Three winding ends of a motor must be joined into one star point inside its resin-filled winding head. The ends are upright copper pins, 2.5 mm across, at 105, 135 and 165 degrees on a radius of 48.5 mm from the motor axis; each carries 7.2 A effective and 46 A crest for a moment. Measured from the stator core, insulating paper ends at 28.9 mm and the resin at 32 mm, while a sleeved live terminal 3.8 mm across stands at 120 degrees on a 43 mm radius. The joint has to last at winding temperatures up to 155 °C, and 3,000 are needed a year.

A flat copper arc joins all three pins in one piece and can be soldered from above. I cut it by laser from 1.5 mm sheet, since 3,000 a year do not call for a blanking die, then deburr and tin it for soldering.

The arc follows the 48.5 mm pin radius and is 6 mm wide. Its inner edge at 45.5 mm clears the sleeved terminal, which reaches 44.9 mm, by 0.6 mm. A wider strip would close that gap.

The 2.6 mm holes leave 0.05 mm round each pin for solder. The weakest section, beside a hole, is 3.4 × 1.5 = 5.1 mm², so 7.2 A gives only 1.4 A/mm². The thickness fits the 3.1 mm between paper and resin surface, with room for resin above.

The part in build123d (millimetres):

```python
"""Star bridge.

The z axis is the motor's axis; z = 0 is the underside, which lies 29.3 mm from the stator core.
"""

from math import cos, radians, sin
from build123d import *

SLOTS = 24
COIL_SPAN = 3
SLOT_ANGLE = 360 / SLOTS
PHASES = {"U": (6, 2), "V": (8, 1), "W": (4, 0)}  # first slot, plane in the rear head
STAR_R = 48.5
TERMINAL_D = 2.5
BRIDGE_W = 6
BRIDGE_T = 1.5


def polar(radius, angle):
    return radius * cos(radians(angle)), radius * sin(radians(angle))


BELOW = (Align.CENTER, Align.CENTER, Align.MAX)


def holes(plane, spots, diameter, depth):
    """Plain holes in the face whose outward normal is the plane's z."""
    with Locations(plane), Locations(*spots):
        Cylinder(diameter / 2, depth, align=BELOW, mode=Mode.SUBTRACT)


STAR_ANGLES = sorted((first + COIL_SPAN) * SLOT_ANGLE for first, _ in PHASES.values())
STAR_HOLES, STAR_HOLE_D = [polar(STAR_R, angle) for angle in STAR_ANGLES], TERMINAL_D + 0.1


def bridge_sketch(z=0):
    with BuildSketch(Plane.XY.offset(z)) as sketch:
        with BuildLine(mode=Mode.PRIVATE) as middle:
            CenterArc((0, 0), STAR_R, STAR_ANGLES[0], STAR_ANGLES[-1] - STAR_ANGLES[0])
        SlotArc(middle.edge(), BRIDGE_W)
    return sketch.sketch


with BuildPart() as bridge:
    extrude(bridge_sketch(), BRIDGE_T, dir=(0, 0, 1))
    holes(Plane.XY.offset(BRIDGE_T), STAR_HOLES, STAR_HOLE_D, BRIDGE_T)

result = bridge.part
```
